- Purpose: a handwritten list of what is in a 50-place slide box, fixed under the lid's ceiling.
- Each slide needs a space of at least 30 x 6 mm, written with an ordinary pen.
- The ceiling, from its centre: walls at ±102.3 and ±39.8 mm, with an R0.5 corner where they meet it.
- The tallest slides stop 1.5 mm below the ceiling. Keep at least 1 mm of that free.
- The card is glued in by hand and stays dry.
- Quantity: 60,000 a year.

Ordinary white card takes a pen, can be printed before cutting and costs little. A steel-rule die cuts it.

I use nearly the whole ceiling: 203.6 x 78.6 mm. That leaves about 0.5 mm to the walls, so the edges stay just clear of the moulded corner and the card lies flat. Five columns of ten then give each slide about 40 x 7.8 mm.

At 0.3 mm thick, the card leaves 1.2 mm above the tallest slide. The corners are rounded to 0.5 mm.

The part in OpenSCAD (millimetres):

```openscad
// Index card.

$fn = 96;

LENGTH = 208;
WIDTH = 83;
LID_WALL = 1.5;
CARD_T = 0.3;
SHEET_GAP = 0.7;
SHEET_R = 0.5;
CARD_L = LENGTH - 2 * (LID_WALL + SHEET_GAP);
CARD_W = WIDTH - 2 * (LID_WALL + SHEET_GAP);

module sheet(length, width, thickness) {
    linear_extrude(height = thickness)
        offset(r = SHEET_R)
            square([length - 2 * SHEET_R, width - 2 * SHEET_R], center = true);
}

sheet(CARD_L, CARD_W, CARD_T);
```
